Records travel in a gramophone's lid behind a swinging V-shaped holder. This part is the holder's left foot: it carries the records' lower edge and the left pivot. The datum is the pivot axis; "up" runs towards the V's tip, "front" away from the lid's panel.

- Six records, 250 mm across and 2 mm thick, are centred 135 mm from the lid's left wall and 79 mm up. They weigh 11.2 N, which a jolt may put on this part alone.
- The panel is 13 mm behind the axis.
- The V's leg is 1.2 mm steel, 14 mm wide, with its front face 11 mm in front of the axis. Its round end is centred 16 mm from the wall and 4 mm up.
- The pivot is a rivet with a 3.95 mm shoulder. The part's outer face runs 2.1 mm from the wall, against a wave washer.
- Visible; 10,000 a year.

Three flat faces are needed: one to join the leg, one to carry the records, one to pivot. A single 1.2 mm DC01 stamping with two bends provides them. It is spot-welded to the front of the V's leg, and the two are nickel-plated after welding.

The shelf slopes at 50°, square to a line from the records' centre, so their edge bears near its middle. It is 22.8 mm long and reaches back to 3 mm from the panel. With 11.2 N at its free edge, the bend sees 11.2 x 21 / (22.8 x 1.2² / 6) = 43 MPa.

The ear stands parallel to the lid's wall and has a 4.1 mm hole on the pivot axis. Both bends have an inside radius of one thickness. The 3 mm behind the shelf is more than one record's thickness, so a loose record could slip in there during rough carrying; that needs a trial.

The part in CadQuery (millimetres):

```python
"""Left pocket.

The origin is on the pivot axis, midway between the lid's side walls.
+Y runs towards the V's tip and +Z to the front, so "down" below is towards the lid's panel.
"""

import cadquery as cq

DOWN = cq.Vector(0, 0, -1)

WIDTH = 290
WALL = 10
IN_X = WIDTH / 2 - WALL
GAP, PIVOT_T, LEVER_T = 0.6, 1.5, 1.2  # room for a wave washer; the sheet that a shoulder rivet is set in, and the one that turns on it
SHOULDER_HOLE = 4.1
HOLDER_Z = 11
HOLDER_T = LEVER_T


def flange(edge, out, t, height, width):
    """A tab bent down from a sheet whose top is at edge; edge is in line with the middle of the tab's inner face."""
    r = t
    return (
        cq.Workplane(cq.Plane(edge, out, out.cross(DOWN)))
        .moveTo(-r - 0.5, 0)
        .lineTo(-r, 0)
        .tangentArcPoint((t, r + t), relative=False)
        .lineTo(t, height)
        .lineTo(0, height)
        .lineTo(0, r + t)
        .tangentArcPoint((-r, t), relative=False)
        .lineTo(-r - 0.5, t)
        .close()
        .extrude(width / 2, both=True)
    )


def make_left_pocket():
    low, top, t = cq.Vector(-91, -11, 0), cq.Vector(-107, 8, 0), HOLDER_T
    ear = -(IN_X - PIVOT_T - GAP - t)
    side = top - low
    out = cq.Vector(side.y, -side.x, 0).normalized()
    face = HOLDER_Z + t

    plate = (
        cq.Workplane("XY", origin=(0, 0, HOLDER_Z))
        .polyline([(low.x, low.y), (ear + t, low.y), (ear + t, top.y), (top.x, top.y)])
        .close()
        .extrude(t)
    )
    middle = (low + top) * 0.5 + out * t + cq.Vector(0, 0, face)
    slanted = flange(middle, out, t, 22.3, side.Length - 2)
    pivot = flange(
        cq.Vector(ear, (low.y + top.y) / 2, face), cq.Vector(-1, 0, 0), t, 20, top.y - low.y
    )
    hole = cq.Workplane("YZ", origin=(-IN_X, 0, 0)).circle(SHOULDER_HOLE / 2).extrude(5)
    return plate.union(slanted).union(pivot).cut(hole)


result = make_left_pocket()
```
